- Keeps three pressed-in parts from creeping out of an aluminium gear housing in a robot's wrist.
- Datum: the middle pin's axis, at the housing's flat inner face (z = 0, outward positive).
- Middle pin: a 22 mm head flush with the face; a 16 mm shoulder rises 9 mm from it.
- Two bearing sleeves at x = ±52, with 56 mm heads flush with the face. Gear thrust pushes each outward with up to 270 N.
- Three 56 mm gears turn above the pin and the sleeves, from z = 6 up. Hubs of 22 mm turn below the outer two.
- The face is flat for 40 mm round the datum, with 18 mm of aluminium behind it.
- Runs in oil, up to 80 °C.
- 300 a year.

One flat plate can hold all three heads, provided that it stays under the gears. I laser-cut it from 4 mm S355, which leaves 2 mm below them.

The shape is a slot outline, 78 × 40 mm, with a 16.5 mm hole for the pin's shoulder, so the plate bears on the pin's head. Set at 50° to the line of the sleeves, it laps each sleeve's head by about 5.6 mm. The same angle brings its two M5 screws, 66 mm apart, clear of the sleeves. Their heads stand up beside the middle gear with 0.75 mm to spare, so the holes' places matter.

With 270 N on a 20 mm lever, the section through the three holes, about 50 mm of steel, sees some 40 MPa. The plate is the same either way up, so it can't be fitted wrongly.

The part in CadQuery (millimetres):

```python
"""Keeper."""

import cadquery as cq

CLEAR = {3: 3.4, 4: 4.5, 5: 5.5, 6: 6.6, 8: 9, 10: 11, 12: 13.5, 16: 17.5, 20: 22, 24: 25}  # ISO 273

IDLER_PIN_OUTSIDE = [(12.04, 14), (22, 4), (16, 9), (12, 12)]  # steps (diameter, length) upward from z = 0
KEEPER_L = 78
KEEPER_W = 40
KEEPER_T = 4
KEEPER_SPAN = 66

keeper = (
    cq.Workplane("XY")
    .slot2D(KEEPER_L, KEEPER_W)
    .extrude(KEEPER_T)
    .faces(">Z")
    .workplane(origin=(0, 0, KEEPER_T))
    .hole(IDLER_PIN_OUTSIDE[2][0] + 0.5)
    .faces(">Z")
    .workplane(origin=(0, 0, KEEPER_T))
    .pushPoints([(KEEPER_SPAN / 2, 0), (-KEEPER_SPAN / 2, 0)])
    .hole(CLEAR[5])
)

result = keeper
```
